The upper hub of a robot's lower arm is an open iron cup. At its bottom, about 80 mm down, are the screws that hold the elbow's reducer and a grease plug. Design the lid.

All sizes count from the hub's axis. The cup's rim is a machined ring from 89 to 97.5 mm radius. Four bosses stand inside it, level with the rim, each with an M5 thread 10 deep at 86 mm radius, at 45° to the arm's length. Nothing inside comes near the rim.

The lid moves with the arm and meets weld spatter, dust and the odd knock, but no steady load. A fitter takes it off at each grease change. Plan for 300 a year.

A fitter opens this lid often, so I keep it to one flat piece and four screws. It is 2 mm DC01 sheet, laser-cut, tumbled so that its edge is safe to handle, and powder-coated.

The diameter is 192 mm. The disc then covers 7 mm of the rim's width and stops 1.5 mm short of the rim's outer edge, so a small error in the cast rim doesn't leave the sheet overhanging.

The four 5.5 mm holes lie on a 172 mm circle over the bosses, with 7 mm of sheet outside each. Since the screws pull on bosses that are level with the rim, the disc stays flat when they are tightened. It needs no pilot, because nothing inside depends on where it sits.

CAD program (build123d, mm):

```python
"""J3 hub cover."""

import functools
import math
from typing import NamedTuple
from build123d import *

class Reducer(NamedTuple):
    """Heights count from the flange's seat; the input lies below it and the output above."""

    od: float
    flange: float
    pcd: float
    count: int
    screw: float
    body: float
    back: float
    out_z: float
    out_d: float
    out_pcd: float
    out_count: int
    out_screw: float
    bore: float
    in_d: float = 0
    in_z: float = 0
    in_pcd: float = 0
    in_screw: float = 0


def ring(pcd, count, start=0.0, centre=(0, 0)):
    """Spots on a bolt circle."""
    turns = [math.radians(start + 360 * k / count) for k in range(count)]
    return [(centre[0] + pcd / 2 * math.cos(t), centre[1] + pcd / 2 * math.sin(t)) for t in turns]


ARM_L = 760  # J2 to J3
CLEAR = {3: 3.4, 4: 4.5, 5: 5.5, 6: 6.6, 8: 9, 10: 11, 12: 13.5, 16: 18}
RV_J2 = Reducer(221, 22, 204, 18, 8, 186, 25, 55, 160, 124, 12, 12, 42, 40, -43)  # size 125N
J2_SEAT_Y = 86
J2_OUT_Y = J2_SEAT_Y + RV_J2.out_z
HUBS = {"J2": (0, 112, 122, J2_OUT_Y), "J3": (ARM_L, 100, 104, 125)}  # height, radius, near rim, reducer face
HUB_COVER_T = 2
CUT = Mode.SUBTRACT


def point(axis, level, u, v):
    """The point at level along an axis; u and v are the other two coordinates, in the order x, y, z."""
    return Vector({"x": (level, u, v), "y": (u, level, v), "z": (u, v, level)}[axis[-1]])


def outline(corners, place):
    """A closed wire through corners (u, v) or (u, v, radius); place puts a corner into space."""
    spots, runs = [place(*c[:2]) for c in corners], []
    for k, (here, corner) in enumerate(zip(spots, corners)):
        back, on = (spots[k - 1] - here).normalized(), (spots[(k + 1) % len(spots)] - here).normalized()
        r, half = corner[2] if len(corner) > 2 else 0, math.radians(back.get_angle(on)) / 2
        leg = r / math.tan(half)
        runs.append([here + back * leg, here + (back + on).normalized() * (r / math.sin(half) - r), here + on * leg] if r else [here])
    edges = []
    for run, after in zip(runs, runs[1:] + runs[:1]):
        if len(run) == 3:
            edges.append(Edge.make_three_point_arc(*run))
        if (after[0] - run[-1]).length > 1e-5:
            edges.append(Edge.make_line(run[-1], after[0]))
    return Wire(edges)


def section(corners, axis, level):
    return Face(outline(corners, functools.partial(point, axis, level)))


def plate(edge, thickness, holes, windows=()):
    """A flat blank: a diameter or an outline, with round holes (diameter, spots) and shaped windows."""
    with BuildPart() as blank:
        with BuildSketch():
            if isinstance(edge, list):
                add(section(edge, "z", 0))
            else:
                Circle(edge / 2)
            for d, spots in holes:
                with Locations(*spots):
                    Circle(d / 2, mode=CUT)
            for window in windows:
                add(section(window, "z", 0), mode=CUT)
        extrude(amount=thickness)
    return blank.part


def hub_cover(name):
    """Diameter and screw spots of the cover on one of the arm's hubs."""
    r = HUBS[name][1]
    return 2 * r - 8, ring(2 * r - 28, 4, 45)


d, spots = hub_cover("J3")

result = plate(d, HUB_COVER_T, [(CLEAR[5], spots)])
```
